In each side brush drive of a floor robot, two of these gears in a row reduce the speed of a 4,900 rpm motor, 3:1 at each mesh, with axes 12 mm apart; a 12-tooth brass pinion of module 0.5 drives the first, and the second drives a 36-tooth nylon wheel 3.9 mm thick. Each turns on a fixed 2 mm steel pin with 7.3 mm between its end faces, the second one 4.3 mm lower than the first, and 4.4 mm posts on the neighbouring axes and the case's side walls, 9.7 mm from its own axis, limit its diameter. A stalled brush puts 0.12 N·m on the last wheel, and 400,000 gears are needed a year.

One moulding can serve both positions if its wheel and pinion repeat the same step. The pinion is therefore 4.3 mm long, exactly the difference in height, and the wheel above it is 2.7 mm thick. The total of 7 mm leaves 0.3 mm of end play.

With 36 and 12 teeth of module 0.5 the ratio is 3 and the centres are 12 mm. The wheel measures 18.7 mm over its teeth and passes the neighbouring post with 0.45 mm to spare and the case's walls with 0.35 mm. The pinion's teeth are shifted outward by 0.3 modules to avoid undercut.

A stall puts 0.12 / 0.009 = 13 N on the pinion's teeth, about 27 MPa over the 3.9 mm wheel. Acetal takes that, and it runs on the steel pin in its own 2.12 mm bore without a bush.

The model, in CadQuery:

```python
"""Side gear."""

import math
import cadquery as cq

PINION_TEETH, SHIFT = 12, 0.3
GEAR_PIN = 2
SIDE_MODULE = 0.5
SIDE_TEETH = 36
SIDE_RISE = 4.3


def polar(r, angle):
    return r * math.cos(math.radians(angle)), r * math.sin(math.radians(angle))


def gear(module, teeth, shift, z0, z1, phase=0):
    """Involute teeth of 20 degrees, with a tooth on the angle phase and 0.16 modules of backlash to a pair."""
    pressure, pitch = math.radians(20), module * teeth / 2
    base, root, tip = pitch * math.cos(pressure), pitch - module * (1.25 - shift), pitch + module * (1 + shift)
    involute = lambda angle: math.tan(angle) - angle
    thick = (math.pi / 2 + 2 * shift * math.tan(pressure) - 0.08) / teeth + involute(pressure)
    half = lambda r: math.degrees(thick - involute(math.acos(min(base / r, 1))))
    flank = [root, max(pitch, (root + tip) / 2 - 0.2 * module), tip]
    profile = cq.Workplane("XY", origin=(0, 0, z0))
    for k in range(teeth):
        middle = phase + 360 * k / teeth
        rise, fall = [polar(r, middle - half(r)) for r in flank], [polar(r, middle + half(r)) for r in reversed(flank)]
        profile = profile.lineTo(*rise[0]) if k else profile.moveTo(*rise[0])
        profile = profile.threePointArc(*rise[1:]).lineTo(*fall[0]).threePointArc(*fall[1:])
    return profile.close().extrude(z1 - z0)


def pinion_teeth(module, z0, z1, teeth=PINION_TEETH, phase=0):
    return gear(module, teeth, SHIFT, z0, z1, phase)


def wheel_teeth(module, teeth, z0, z1, gap_at=0):
    return gear(module, teeth, -SHIFT, z0, z1, gap_at + 180 / teeth)


wheel_z = (SIDE_RISE, 7)
wheel = wheel_teeth(SIDE_MODULE, SIDE_TEETH, *wheel_z)
pinion_z = (0, SIDE_RISE)
pinion = pinion_teeth(SIDE_MODULE, *pinion_z)
bore = GEAR_PIN + 0.12

result = wheel.union(pinion).faces(">Z").workplane().hole(bore)
```
